Design the drive wheel for a small table robot, two per robot and 100 a year. It mounts on a servo's round horn, whose 20 mm flange face is the datum. A 9 mm boss reaches 3.5 mm inward from that face, and eight 2.3 mm holes in the flange lie on a 14.6 mm circle. The flange is 2.4 mm thick, and the servo's case begins 4.8 mm inward of the datum. A stock rubber band, 50 mm bore, 8 wide and 2.5 thick, is the tyre; once stretched it must measure 67 mm outside, with its middle 0.3 mm outward of the datum. The wheel carries up to 2.7 N, with 0.8 N sideways at the floor in a turn, and must pass on the servo's 0.31 N m stall torque.

Stretching thins the band to about 2.25 mm, so its bed is 62.5 mm across. Lips 1 mm high on both sides keep it from walking off, and the rubber still stands 1.25 mm proud of them.

I mill the wheel from acetal plate, with every feature reached from the outer side; the tyre's groove needs a disc cutter. The horn's boss centres the wheel in a 9.1 mm bore. Four tapping screws drive it, with 0.31 / (4 × 0.0073) = 11 N on each at stall. The hub is 4.2 mm thick. It takes 4.1 mm of a 6.5 mm screw without letting the tip through, and stays 0.6 mm clear of the servo.

Outside the hub the web thins to 2.5 mm. Eight windows leave 3 mm spokes and save weight. A ring of 32 radial slots surrounds them.

The part in build123d (millimetres):

```python
"""Wheel. z = 0 is its inner face and z points outward; the horn's flange face, the brief's datum, lies at z = HUB_H."""

from math import radians, sin, tan
from build123d import *

BASE = (Align.CENTER, Align.CENTER, Align.MIN)
LEAD_IN = 0.3
TYRE_D = 67
TYRE_T = 2.25
WHEEL_W, LIP_W, LIP_H, RIM_T, WEB_T, HUB_D, HUB_H, WHEEL_EDGE = 9, 0.8, 1, 2, 2.5, 20, 4.2, 0.3
RIM_D = TYRE_D - 2 * TYRE_T
LIP_D = RIM_D + 2 * LIP_H
SPOKES, SPOKE_W, WINDOW_R0, WINDOW_R1, WINDOW_CORNER = 8, 3, 12, 20, 2
TICKS, TICK_R, TICK_L, TICK_W = 32, 24.5, 5, 2
HORN_BOSS_D = 9
HORN_PLAY = 0.1
HORN_HOLE_R = 7.3
WHEEL_SCREWS = 4
WHEEL_PILOT_D = 1.7


def wheel_window_sketch():
    """The window between two spokes, about +x."""
    with BuildSketch() as window:
        Circle(WINDOW_R1)
        Circle(WINDOW_R0, mode=Mode.SUBTRACT)
        half = radians(180 / SPOKES)
        apex = SPOKE_W / 2 / sin(half)
        Polygon((apex, 0), (apex + WINDOW_R1, -WINDOW_R1 * tan(half)), (apex + WINDOW_R1, WINDOW_R1 * tan(half)), align=None, mode=Mode.INTERSECT)
        fillet([v for v in window.vertices() if abs(v.Y) > 1], WINDOW_CORNER)
    return window.sketch


with BuildPart() as wheel:
    Cylinder(LIP_D / 2, WHEEL_W, align=BASE)
    chamfer(wheel.edges().sort_by(Axis.Z)[-1], WHEEL_EDGE)
    # the tyre's bed, between two lips
    with BuildSketch(Plane.XY.offset(LIP_W)):
        Circle(LIP_D / 2)
        Circle(RIM_D / 2, mode=Mode.SUBTRACT)
    extrude(amount=WHEEL_W - 2 * LIP_W, mode=Mode.SUBTRACT)
    with Locations((0, 0, WEB_T)):
        Cylinder(RIM_D / 2 - RIM_T, WHEEL_W, align=BASE, mode=Mode.SUBTRACT)
    Cylinder(HUB_D / 2, HUB_H, align=BASE)
    window = wheel_window_sketch()
    with BuildSketch():
        with PolarLocations(0, SPOKES):
            add(window)
        with PolarLocations(TICK_R, TICKS):
            SlotOverall(TICK_L, TICK_W)
        with PolarLocations(HORN_HOLE_R, WHEEL_SCREWS):
            Circle(WHEEL_PILOT_D / 2)
    extrude(amount=WHEEL_W, mode=Mode.SUBTRACT)
    with Locations((0, 0, HUB_H)):
        CounterSinkHole((HORN_BOSS_D + HORN_PLAY) / 2, (HORN_BOSS_D + HORN_PLAY) / 2 + LEAD_IN, counter_sink_angle=90)

result = wheel.part
```
